This part carries a soil probe and a watering hose out over plants from a robot's swivel, 12 a year; x runs outward from the swing axis and heights are from the part's own axis. Its inner end rests on a plate 4 mm below the axis that reaches x 42, clear of a servo base ending at x 13, with 3 mm wood screws coming up at x 24 and 37, and its outer end, to x 186, enters a 22.5 mm socket with a flat 9.25 mm to one side, held by an M3 cross bolt at x 174. A 5 mm hose with its axis 7.75 mm down and thin leads on both sides of it run along beneath, a folded probe lies 14 mm to one side, and the end bears 15 N down at x 199, outdoors.

A 22 mm pine dowel fits the socket, stays 3 mm off the folded probe and takes wood screws directly. It is sawn to 172 mm, milled and coated against the weather.

The first 33 mm are cut flat 4 mm below the axis to sit on the plate. A groove 10 mm wide, with its roof at the same level, runs to the outer end for the hose and leads.

The worst section is at the plate's end, where 15 mm of height remains: 15 × 157 = 2,355 N·mm on a section modulus of about 516 mm³ is 4.6 MPa, a small part of what pine bears.

A flat 9 mm from the axis, from x 167 outward, meets the socket's flat and stops the tip from turning. The cross bolt then only has to hold it on. Pilot holes of 1.8 mm keep the screws from splitting the wood.

The part in OpenSCAD (millimetres):

```openscad
// Boom. A round rod along x, flat under its root and grooved underneath for the leads and the hose.

$fn = 96;
eps = 0.01;

ALONG_Y = [-90, 0, 0];
M3_CLEAR = 3.4;
WOOD_PILOT = 1.8;
BOOM_D = 22;
BOOM_ROOT = 14;
BOOM_END = 186;
BOOM_FLAT = 4;
BOOM_STEP = 47;
BOOM_SCREWS = [24, 37];
BOOM_PILOT_DEPTH = 11;
GROOVE_W = 10;
TIP_BOLT_AT = 174;
TIP_FLAT_Y = 9;
TIP_FLAT_AT = 167;  // the flat clocks the tip housing

module boom() {
    difference() {
        translate([BOOM_ROOT, 0, 0])
            rotate([90, 0, 90])
                cylinder(d = BOOM_D, h = BOOM_END - BOOM_ROOT);

        // flat under the root
        translate([0, -BOOM_D / 2 - eps, -BOOM_FLAT - BOOM_D])
            cube([BOOM_STEP, BOOM_D + 2 * eps, BOOM_D]);

        // groove for the leads and the hose
        translate([0, -GROOVE_W / 2, -BOOM_FLAT - BOOM_D])
            cube([BOOM_END + eps, GROOVE_W, BOOM_D]);

        // screw pilots, up from the flat
        for (x = BOOM_SCREWS)
            translate([x, 0, -BOOM_FLAT - eps])
                cylinder(d = WOOD_PILOT, h = BOOM_PILOT_DEPTH + eps);

        // tip flat
        translate([TIP_FLAT_AT, TIP_FLAT_Y, -BOOM_D / 2])
            cube([BOOM_END, BOOM_D, BOOM_D]);

        // tip bolt
        translate([TIP_BOLT_AT, 0, 0])
            rotate(ALONG_Y)
                cylinder(d = M3_CLEAR, h = 2 * BOOM_D, center = true);
    }
}

boom();
```
